- Upright of a sprue-picking arm; stands on a swivel ring and carries the arm's swing shaft. 300 a year; low mass matters.
- Datum: centre of the ring's top. F forward, R rearward, S sideways, U up, in mm.
- Ring: 182 across, spigot 80 × 3, four M8 at F/R 39, S ±68; M16 × 1.5 index plunger at F79.
- Two bearings, 72 × 17, on a front-to-back axis at U407, centres F37.5 and R60.4. Caps 98 across on faces F48 and R72, M5 at ±30 square.
- Cylinder pin: M12 thread, R58, U30. End stop: two M8, R58, S ±12, U348.
- Equipment, M5 threads on faces S ±58. Left: F30 and R44, at U72 and U380. Right: F28 and R40, at U238 and U380; R16 and R40, at U160.
- Cables cross sideways at R8, U214, way 28.
- The arm's beam makes a quarter turn with the shaft, its rear end at F54. Upright, it reaches down to U285.
- Loads: 150 N m from the arm, 3.3 kN sideways at the stop every cycle, 1.4 kN at the pin.

The column is a closed box with many faces round it, so I cast it in A356 in sand, with a core. At 300 a year a pattern pays; milling from solid would turn most of the block to chips, and iron would weigh 2.7 times as much.

The body is 108 mm wide with walls of 10 mm. If the whole 3.3 kN bent it at the flange, 335 mm below the stop, the plain section would see about 10 MPa. Casting sets the wall, not strength.

The mould parts on the middle plane, and the sides lean 1.5° for draft. The core leaves through a 72 mm opening in the base and through the head. Bosses, rear pads, flange and head carry stock and are milled flat afterwards.

Both bearing seats are one straight 72 mm bore, so they can be finished in one setting and stay in line. Between them the core widens to 84 mm, which spares boring there. At the rear the flange is milled down to 16 mm under the pin, to clear the cylinder's eye.

The front leans back from F62 to F45, to let the beam swing past. At U285 only 1.5 mm is left, and a raw sand face can stray by about as much, so each casting is gauged there and dressed if it stands proud.

CAD program (CadQuery, mm):

```python
"""Column. The ring's top lies at z = 140; x runs rearward and y to the right."""

import math
import cadquery as cq

X, Y, Z = cq.Vector(1, 0, 0), cq.Vector(0, 1, 0), cq.Vector(0, 0, 1)
SIDES = (-1, 1)
DRAFT, CAST_R = 1.5, 2  # sand castings
SLOPE = math.tan(math.radians(DRAFT))
LEAD = 0.5  # lead-in chamfer of bores and shaft ends
POINT = math.tan(math.radians(20))  # a 140 degree drill's point, per mm of radius
PITCH = {3: 0.5, 4: 0.7, 5: 0.8, 6: 1, 8: 1.25, 10: 1.5, 12: 1.75}
CLEAR = {3: 3.4, 4: 4.5, 5: 5.5, 6: 6.6, 8: 9, 10: 11, 12: 14}
AXIS_Z = 547
BODY_W = 108
BODY_R, WALL = 10, 10
BASE_H, RING_D, RING_T = 130, 182, 10
COLUMN_BASE = BASE_H + RING_T
COLUMN_FLANGE = COLUMN_BASE + 13
RING_SCREWS = [(a * 39, b * 68) for a in SIDES for b in SIDES]
COLUMN_CORE = 72
COLUMN_REGISTER = 80
REGISTER_H = 3
INDEX_R = 79
INDEX_BODY = 16
COLUMN_FRONT, COLUMN_NECK, COLUMN_REAR = -62, -45, 56
LEAN_Z = (330, 500)
HEAD_X, HEAD_D, NOSE_D = (-48, 72), 104, 100
BEARING = (35, 72, 17)  # 6207
HEAD_CORE, HEAD_ROOM = 64, 84
CAP_SPIGOT = 2
CAP_SCREWS = [(a * 30, b * 30) for a in SIDES for b in SIDES]
SHIM_T = 1
END_PLAY = 0.1
BEARING_X = (HEAD_X[0] + CAP_SPIGOT, HEAD_X[1] - CAP_SPIGOT - SHIM_T - END_PLAY - BEARING[2])
BOSS_Y, BOSS_D = 58, 16
BOX_SCREWS = [(x, z) for x in (-30, 44) for z in (212, 520)]
VALVE_BOX_SCREWS = [(x, z) for x in (-28, 40) for z in (378, 520)]
REGULATOR_AT = (28, 108, 268)  # top of the air regulator's body, on its axis; it hangs on the lowest right-hand screws
REGULATOR_SCREWS = [(REGULATOR_AT[0] + s * 12, 300) for s in SIDES]
CABLE_WAY, CABLE_WAY_D = (8, 354), 28
LABEL_X, LABEL_Z = (-25, 27), (164, 186)
REAR_PAD_X = 58
NOTCH_X, NOTCH_Y, NOTCH_Z = 61, -46, (526, 542)  # in the barrel's left side
ANCHOR_Z = 170
EYE_ROOM = 16  # the flange is milled this far under the anchor, clear of the cylinder's eye
PEG_R = 59
BUFFER_Z = AXIS_Z - PEG_R
BUFFER_T = 20
BUFFER_SCREWS = [(s * 12, BUFFER_Z) for s in SIDES]


def around(middle, size):
    return middle - size / 2, middle + size / 2


def length(span):
    return span[1] - span[0]


def block(xs, ys, zs):
    spans = (xs, ys, zs)
    return cq.Solid.makeBox(*[abs(length(s)) for s in spans], cq.Vector(*[min(s) for s in spans]))


def pegs(points, way, d, height, tip=None):
    """Cylinders from each point along way, or cones that end at the diameter tip."""
    if tip is None:
        solids = [cq.Solid.makeCylinder(d / 2, height, cq.Vector(p), way) for p in points]
    else:
        solids = [cq.Solid.makeCone(d / 2, tip / 2, height, cq.Vector(p), way) for p in points]
    return cq.Compound.makeCompound(solids)


def lead_in(points, way, d, size=LEAD):
    return pegs(points, way, d + 2 * size, size, tip=d)


def tap_drill(size):
    return round(size - PITCH[size] + 0.001, 1)


def tapped(points, way, size, depth):
    """Blind threads, drilled three pitches deeper."""
    r, drill_r, deep = size / 2, tap_drill(size) / 2, depth + 3 * PITCH[size]
    tool = (
        cq.Workplane("XZ")
        .polyline([(0, 0), (r, 0), (r, depth), (drill_r, depth), (drill_r, deep), (0, deep + drill_r * POINT)])
        .close()
        .revolve(360, (0, 0, 0), (0, 1, 0))
        .val()
    )
    return cq.Compound.makeCompound([tool.moved(cq.Location(cq.Plane(p, normal=way))) for p in points])


def outline(corners):
    """The wire round corners (u, v) or (u, v, radius)."""
    points, bends = [cq.Vector(*c[:2]) for c in corners], []
    for before, here, after, corner in zip(points[-1:] + points, points, points[1:] + points[:1], corners):
        a, b = (before - here).normalized(), (after - here).normalized()
        radius, half = corner[2] if len(corner) > 2 else 0, math.acos(max(-1, a.dot(b))) / 2
        back = radius / math.tan(half)
        crown = here + (a + b).normalized() * (radius / math.sin(half) - radius) if radius else here
        bends.append((here + a * back, crown, here + b * back))
    edges = []
    for (start, crown, end), following in zip(bends, bends[1:] + bends[:1]):
        if (end - start).Length > 1e-6:
            edges.append(cq.Edge.makeThreePointArc(start, crown, end))
        if (following[0] - end).Length > 1e-6:
            edges.append(cq.Edge.makeLine(end, following[0]))
    return cq.Wire.assembleEdges(edges)


def corners_of(us, vs, radius=0):
    return [(us[0], vs[0], radius), (us[1], vs[0], radius), (us[1], vs[1], radius), (us[0], vs[1], radius)]


def drafted(corners, y, height, draft=DRAFT):
    """A prism from the plane at y towards -y, its sides leaning in by draft."""
    foot = outline(corners)
    top = foot.offset2D(-height * math.tan(math.radians(draft)), "intersection")[0]
    prism = cq.Solid.makeLoft([foot, top.moved(cq.Location(cq.Vector(0, 0, height)))])
    return cq.Workplane(obj=prism.moved(cq.Location(cq.Plane.named("XZ", (0, y, 0)))))


def flange_disc(zs):
    """A round flange whose faces are drafted from the parting on y = 0."""
    low, high = zs[0] + RING_D * SLOPE, zs[1] - RING_D * SLOPE
    wedge = (
        cq.Workplane("YZ")
        .polyline([(0, zs[0]), (RING_D, low), (RING_D, high), (0, zs[1]), (-RING_D, high), (-RING_D, low)])
        .close()
        .extrude(RING_D, both=True)
    )
    return cq.Workplane("XY", origin=(0, 0, zs[0])).circle(RING_D / 2).extrude(length(zs)).intersect(wedge)


def column_side(inset, zs):
    """The column seen from the side, inset by a wall."""
    return [(COLUMN_REAR - inset, zs[0]), (COLUMN_REAR - inset, zs[1]), (COLUMN_NECK + inset, zs[1]), (COLUMN_NECK + inset, LEAN_Z[1], 500),
            (COLUMN_FRONT + inset, LEAN_Z[0], 900), (COLUMN_FRONT + inset, zs[0])]


COLUMN_BOSSES = {-1: BOX_SCREWS, 1: VALVE_BOX_SCREWS + REGULATOR_SCREWS}


def column_blank():
    """The column's outside as cast, with stock on flange, head and bosses."""
    half, foot = BODY_W / 2, COLUMN_BASE + 6
    arch = (
        cq.Workplane("YZ")
        .moveTo(half, foot)
        .lineTo(half, AXIS_Z)
        .tangentArcPoint((0, AXIS_Z + half), relative=False)
        .tangentArcPoint((-half, AXIS_Z), relative=False)
        .lineTo(-half, foot)
        .close()
        .extrude(BODY_W, both=True)
    )
    blank = (
        drafted(column_side(0, (foot - 10, AXIS_Z + BODY_W)), 0, half + 5)
        .mirror("XZ", union=True)
        .intersect(arch)
    )
    blank = (
        blank.edges()
        .filter(lambda e: e.Center().z > foot + 1 and abs(e.Center().y) > 1 and abs(e.tangentAt(0.5).x) < 0.5
                and (abs(e.Center().y) > half - 0.01 or e.Center().z > AXIS_Z))
        .fillet(BODY_R)
    )

    # barrel round the bearings
    front, rear, lean = HEAD_X[0] - 3.5, HEAD_X[1] + 3.5, half * SLOPE
    ends = (
        cq.Workplane("XY", origin=(0, 0, AXIS_Z))
        .polyline([(rear, 0), (rear - lean, half), (front + lean, half), (front, 0), (front + lean, -half), (rear - lean, -half)])
        .close()
        .extrude(BODY_W, both=True)
    )
    blank = blank.union(ends.intersect(pegs([(HEAD_X[0] - 4, 0, AXIS_Z)], X, NOSE_D, 30)))
    blank = blank.union(ends.intersect(pegs([(HEAD_X[1] + 4, 0, AXIS_Z)], X * -1, HEAD_D, 40)))

    blank = blank.union(flange_disc((COLUMN_BASE - 4.5, COLUMN_FLANGE + 4)))
    for side, bosses in COLUMN_BOSSES.items():
        blank = blank.union(pegs([(x, side * (half - 8), z) for x, z in bosses], Y * side, BOSS_D + 3, BOSS_Y - half + 10, tip=BOSS_D))
    # raised panel for the maker's mark
    blank = blank.union(drafted(corners_of(LABEL_X, LABEL_Z, 3), 1 - half, 2.5, 20))
    blank = blank.cut(drafted(corners_of((NOTCH_X, HEAD_X[1] + 8), NOTCH_Z, 2), NOTCH_Y, 8, -5))
    # pads for the cylinder's anchor and the absorber bracket
    pad_x = (COLUMN_REAR - 8, REAR_PAD_X + 3)
    blank = blank.union(drafted(corners_of(pad_x, (COLUMN_BASE + 8, ANCHOR_Z + 16), 3), 0, 16).mirror("XZ", union=True))
    blank = blank.union(drafted(corners_of(pad_x, around(BUFFER_Z, BUFFER_T + 8), 3), 0, half - BODY_R - 1).mirror("XZ", union=True))
    # the sharp hollow edges between column and flange
    hollow = cq.selectors.BoxSelector((COLUMN_FRONT - 5, -half - 1, COLUMN_FLANGE), (REAR_PAD_X + 5, half + 1, COLUMN_FLANGE + 5))
    return blank.edges(hollow).fillet(CAST_R)


def column_room():
    return (
        drafted(column_side(WALL, (ANCHOR_Z + 15, AXIS_Z - 15)), 0, BODY_W / 2 - WALL)
        .mirror("XZ", union=True)
        .edges()
        .filter(lambda e: abs(e.Center().y) > 1 and abs(e.tangentAt(0.5).z) > 0.5)
        .fillet(BODY_R)
        .cut(block((-BODY_W, BEARING_X[0] + BEARING[2] + 5), around(0, BODY_W), (AXIS_Z - 50, AXIS_Z)))
        .union(pegs([(BEARING_X[0] + BEARING[2] + 4, 0, AXIS_Z)], X, HEAD_ROOM, length(BEARING_X) - BEARING[2] - 10))
        .union(pegs([(HEAD_X[0] - 35, 0, AXIS_Z)], X, HEAD_CORE, length(HEAD_X) + 70))
        .union(pegs([(0, 0, COLUMN_BASE - 50)], Z, COLUMN_CORE, 110))
    )


wide, flange = around(0, 2 * RING_D), (COLUMN_FLANGE, COLUMN_FLANGE + 10)
column = column_blank().cut(column_room()).cut(block(wide, wide, (0, COLUMN_BASE)))
for side in SIDES:
    column = column.cut(block(wide, (side * BOSS_Y, side * RING_D), (COLUMN_FLANGE, 2 * AXIS_Z)))
column = (
    column.cut(block((-RING_D, COLUMN_FRONT - 5), wide, flange))
    .cut(block((-RING_D, HEAD_X[0]), wide, around(AXIS_Z, HEAD_D)))
    .cut(block((HEAD_X[1], RING_D), wide, around(AXIS_Z, BODY_W)))
    .cut(block((REAR_PAD_X, RING_D), wide, (ANCHOR_Z - EYE_ROOM, BUFFER_Z + BUFFER_T / 2 + 0.5)))
    .cut(pegs([(HEAD_X[0], 0, AXIS_Z)], X, BEARING[1], length(HEAD_X)))
)
for x, way in zip(HEAD_X, (X, X * -1)):
    column = column.cut(lead_in([(x, 0, AXIS_Z)], way, BEARING[1]))
    column = column.cut(tapped([(x, y, AXIS_Z + z) for y, z in CAP_SCREWS], way, 5, 12.5))
column = (
    column.cut(pegs([(0, 0, COLUMN_BASE)], Z, COLUMN_REGISTER, REGISTER_H + 1))
    .cut(lead_in([(0, 0, COLUMN_BASE)], Z, COLUMN_REGISTER))
    .cut(pegs([(*p, COLUMN_BASE) for p in RING_SCREWS], Z, CLEAR[8], COLUMN_FLANGE - COLUMN_BASE))
    .cut(pegs([(-INDEX_R, 0, COLUMN_BASE)], Z, INDEX_BODY, COLUMN_FLANGE - COLUMN_BASE))
)
for side, bosses in COLUMN_BOSSES.items():
    column = column.cut(tapped([(x, side * BOSS_Y, z) for x, z in bosses], Y * -side, 5, 9.5))
column = (
    column.cut(pegs([(CABLE_WAY[0], -BOSS_Y, CABLE_WAY[1])], Y, CABLE_WAY_D, 2 * BOSS_Y))
    .cut(pegs([(REAR_PAD_X, 0, ANCHOR_Z)], X * -1, 12, 30))
    .cut(pegs([(REAR_PAD_X, y, z) for y, z in BUFFER_SCREWS], X * -1, 8, 20))
)

result = column
```
